The cap closes the nose of a wall-board energy meter and carries its display. Heights are from the nose's rim, plan positions from its centre (x across, y up the face).

- Nose 72 × 44.8, with a rebate 69.4 × 42 and 2.5 deep. Inside, the nose is 67.6 wide in x, and 12.2 below the rim a deck with an opening 41.4 wide in y offers a ledge.
- Display board 64 × 38, front face at -3, four 2.2 mm screws at (±28.8, ±15.5). Glass on it reaches +1.8; view 49 × 18 at y 7.2.
- Clear pane 52 × 21 × 1.5 over the view, and a cover film 68 × 41 × 0.25 over the face.
- Buttons 6.4 diameter at x -12, 0, 12, y -14; lamp at (-21, -14).
- The board's pins meet a socket 5.9 mm before the cap is home, and must arrive aligned.
- Must not open from outside. Front IP54, V0, 30,000 a year.

Polycarbonate V0 suits a moulding with long snap hooks. The cap stands 5 mm above the rim, enough for glass, pane and film in one stack.

Four hooks, 5 mm wide and 1.4 thick, reach 15.5 mm down from the roof and catch about 0.6 mm under the deck, where no tool reaches. Their upper part is one with the cap's wall and lip, so only the 10 mm below the lip bends. Bending 0.7 mm on the way in strains them 1.5 × 1.4 × 0.7 / 10² = 1.5 %, still under the 2 % or so that polycarbonate bears in a snap. One mould slide on each long side forms their barbs.

Two blades reach 10 mm below the rim, so they enter the nose before the pins touch the socket. Both sit at y 9, off centre, so the nose can be keyed against a reversed cap.

A lip 1.2 mm thick laps the seam in the rebate. There is no gasket, so IP54 is to be tested there. The film lies in a recess of its own depth, with shallow wells round the buttons where it can sink.

The model, in FreeCAD:

```python
"""Front cap. The nose's rim, from which the brief counts heights, lies at z = 58."""

import math

import FreeCAD as App
import Part
from FreeCAD import Vector

WIDTH = 72
HEIGHT = 63
THIN = 1.4
DRAFT = 0.5
PLAY = 0.2
DECK_Z = 47.2
NOSE_Z = 58
SIDES = (-1, 1)
BARB = 0.75
PILOT_D = 1.8
CAP_L, CAP_CHAMFER, CAP_WALL = 44.6, 1.3, 2.6
LIP_T, LIP_Z = 1.2, 55.5  # the lip that laps the nose's seam
FILM_W, FILM_L, FILM_T, PILLOW_D, PILLOW_H = 68, 41, 0.254, 9, 0.5
FACE_Z = HEIGHT - FILM_T  # floor of the film's recess
PANE, PANE_T = (52, 21), 1.5
ROOF_Z = FACE_Z - PANE_T
CLIP_X, CLIP_Y, CLIP_W, CLIP_Z = 27, 20.55, 5, DECK_Z - THIN - 0.1  # the hooks catch under the deck
PILOT_X, PILOT_Y, PILOT_Z = 33.1, 9, 48  # blades that lead the cap in before its pins meet the socket
BOSS_D, BOSSES = 4.6, [(i * 28.8, j * 15.5) for i in SIDES for j in SIDES]
BUTTON_D, BUTTONS, LAMP = 6.4, [(x, -14) for x in (-12, 0, 12)], (-21, -14)
DISPLAY_Z = 55
WINDOW, WINDOW_Y = (49, 18), 7.2


def inset(height, draft=DRAFT):
    return abs(height) * math.tan(math.radians(draft))


def rounded_rect(width, length, radius, z):
    x, y = width / 2 - radius, length / 2 - radius
    centers = [(x, y), (-x, y), (-x, -y), (x, -y)]
    arcs = [
        Part.makeCircle(radius, Vector(cx, cy, z), Vector(0, 0, 1), 90 * i, 90 * i + 90)
        for i, (cx, cy) in enumerate(centers)
    ]
    edges = []
    for i, arc in enumerate(arcs):
        following = arcs[(i + 1) % 4]
        edges += [arc, Part.makeLine(arc.Vertexes[-1].Point, following.Vertexes[0].Point)]
    return Part.Wire(edges)


def chamfered_rect(width, length, chamfer, z):
    x, y, c = width / 2, length / 2, chamfer
    points = [
        (x, y - c), (x - c, y), (c - x, y), (-x, y - c),
        (-x, c - y), (c - x, -y), (x - c, -y), (x, c - y),
    ]
    points.append(points[0])
    return Part.makePolygon([Vector(px, py, z) for px, py in points])


def rect(width, length, z):
    x, y = width / 2, length / 2
    points = [(x, y), (-x, y), (-x, -y), (x, -y), (x, y)]
    return Part.makePolygon([Vector(px, py, z) for px, py in points])


def rounded_plate(width, length, radius, z, height):
    return Part.Face(rounded_rect(width, length, radius, z)).extrude(Vector(0, 0, height))


def drafted_plate(width, length, radius, z, height):
    d = inset(height)
    start = rounded_rect(width, length, radius, z)
    end = rounded_rect(width - 2 * d, length - 2 * d, radius - d, z + height)
    return Part.makeLoft([start, end], True, True)


def drafted_bar(width, length, z, height):
    d = inset(height)
    start = rect(width, length, z)
    end = rect(width - 2 * d, length - 2 * d, z + height)
    return Part.makeLoft([start, end], True, True)


d = inset(HEIGHT - NOSE_Z)
outline = chamfered_rect(WIDTH, CAP_L, CAP_CHAMFER, NOSE_Z)
top = chamfered_rect(WIDTH - 2 * d, CAP_L - 2 * d, CAP_CHAMFER - d * (2 - math.sqrt(2)), HEIGHT)
cap = Part.makeLoft([outline, top], True, True)

# What follows lies on the face or inside
lip = drafted_plate(
    WIDTH - 2 * (CAP_WALL - LIP_T), CAP_L - 2 * (CAP_WALL - LIP_T), 1, NOSE_Z, LIP_Z + PLAY - NOSE_Z
)
cavity = drafted_plate(WIDTH - 2 * CAP_WALL, CAP_L - 2 * CAP_WALL, 0.5, LIP_Z, ROOF_Z - LIP_Z)
cap = cap.fuse(lip).cut(cavity)

# ledge under the pane
ledge_l = CAP_L / 2 - 1 - WINDOW_Y + PANE[1] / 2 + THIN
ledge_w = PANE[0] + 2 * THIN
ledge = Part.makeBox(ledge_w, ledge_l, 1, Vector(-ledge_w / 2, CAP_L / 2 - 1 - ledge_l, ROOF_Z - 1))
pane = rounded_plate(PANE[0] + PLAY, PANE[1] + PLAY, 1, ROOF_Z, 2).translated(Vector(0, WINDOW_Y, 0))
film = rounded_plate(FILM_W + 2 * PLAY, FILM_L + 2 * PLAY, PLAY, FACE_Z, 1)
cap = cap.fuse(ledge).cut(pane).cut(film)
# room for the film's pillows to sink
for x, y in BUTTONS:
    cap = cap.cut(Part.makeCylinder(PILLOW_D / 2, PILLOW_H, Vector(x, y, FACE_Z - PILLOW_H)))

window = rounded_plate(*WINDOW, 1, ROOF_Z - 2, 4).translated(Vector(0, WINDOW_Y, 0))
cap = cap.cut(window)
for x, y in BUTTONS:
    cap = cap.cut(Part.makeCylinder(BUTTON_D / 2 + PLAY, 4, Vector(x, y, ROOF_Z - 2)))
cap = cap.cut(Part.makeCylinder(1.5, 4, Vector(*LAMP, ROOF_Z - 2)))

boss_h = ROOF_Z - DISPLAY_Z
for x, y in BOSSES:
    base = Vector(x, y, DISPLAY_Z)
    boss = Part.makeCone(BOSS_D / 2 - inset(boss_h, 2 * DRAFT), BOSS_D / 2, boss_h, base)
    pilot = Part.makeCone(PILOT_D / 2 + 0.05, PILOT_D / 2 - 0.1, boss_h, base)
    cap = cap.fuse(boss).cut(pilot)

# snap hooks
clip = drafted_bar(CLIP_W + 0.4, THIN, ROOF_Z, CLIP_Z - 2 - ROOF_Z)
for i in SIDES:
    for j in SIDES:
        cap = cap.fuse(clip.translated(Vector(i * CLIP_X, j * (CLIP_Y - THIN / 2), 0)))
    profile = [
        (CLIP_Y - 0.3, CLIP_Z - 2),
        (CLIP_Y + BARB, CLIP_Z - 0.4),
        (CLIP_Y + BARB, CLIP_Z),
        (CLIP_Y - 0.3, CLIP_Z),
        (CLIP_Y - 0.3, CLIP_Z - 2),
    ]
    wire = Part.makePolygon([Vector(i * CLIP_X - CLIP_W / 2, y, z) for y, z in profile])
    barb = Part.Face(wire).extrude(Vector(CLIP_W, 0, 0))
    cap = cap.fuse(barb).fuse(barb.mirror(Vector(0, 0, 0), Vector(0, 1, 0)))

# pilot blades
for i in SIDES:
    blade = drafted_bar(THIN, CLIP_W, ROOF_Z, PILOT_Z - ROOF_Z)
    blade = blade.translated(Vector(i * PILOT_X, PILOT_Y, 0))
    tip = [
        e
        for e in blade.Edges
        if abs(e.CenterOfMass.z - PILOT_Z) < 0.01 and abs(e.CenterOfMass.x) > PILOT_X + 0.1
    ]
    cap = cap.fuse(blade.makeChamfer(0.7, tip))

result = cap.removeSplitter()
Part.show(result)
```
